A monitor arm is matched to its screen's weight by moving one end of a spring along a track. Your part is the screw that moves it.

The spring's end sits on a steel slider, 22 mm long and tapped M6 x 1 right through. The slider can't turn and has to travel 17.5 mm. The screw turns in place between two steel washers whose faces are 44.6 mm apart, with 0.1 mm of end play. The upper washer is 10 mm across with a 5.3 mm hole, in an 11 mm bore. The lower one is 9 mm across with a 3.2 mm hole. In the lightest setting the slider's upper end should stop against the screw.

The user's 4 mm key comes from above, through the upper washer. The spring pushes along the screw with up to 620 N, up or down depending on the arm's height. The setting mustn't creep. 50,000 a year.

Thrust in both directions and a key from one end call for a headed screw, held at its head and its tip. I cold-head it from 23MnB4, roll the thread, harden it to class 8.8 and zinc-plate it.

Between the washers it measures 44.5 mm: a 3.5 mm head and 41 mm below it. The slider's length and travel take 39.5 mm of that, so 1.5 mm of thread is left at the far end. The head is 10.5 mm across, which fits the 11 mm bore and gives the slider a flat stop.

The 4 mm socket is 2.3 mm deep, and its corners lie inside the washer's hole. A short neck of 4.8 mm separates head and thread. It is the weakest section, at 620 / 18.1 = 34 MPa. The 1 mm pitch has a lead angle of about 3.4°, so the thread locks itself.

The part in CadQuery (millimetres):

```python
"""Tension screw."""

import math

import cadquery as cq

SCREW_L = 41
SCREW_HEAD = 3.5
HEAD_BORE = 11


def hexagon(across, depth):
    """A hexagon below z = 0."""
    r = across / math.sqrt(3)
    corners = [
        (r * math.cos(math.radians(a)), r * math.sin(math.radians(a)))
        for a in range(0, 360, 60)
    ]
    return cq.Workplane("XY").polyline(corners).close().extrude(-depth)


def headed(steps, key, socket):
    """A screw from its steps (diameter, top, bottom), head first, with a hex socket."""
    screw = cq.Workplane("XY")
    for d, top, bottom in steps:
        screw = screw.union(
            cq.Workplane("XY", origin=(0, 0, top)).circle(d / 2).extrude(bottom - top)
        )
    screw = screw.faces("<Z or >Z").edges().chamfer(0.5)
    return screw.cut(hexagon(key, socket).translate((0, 0, steps[0][1])))


TENSION_SCREW = [(HEAD_BORE - 0.5, SCREW_HEAD, 0), (4.8, 0, -1), (6, -1, -SCREW_L)], 4, 2.3

result = headed(*TENSION_SCREW)
```
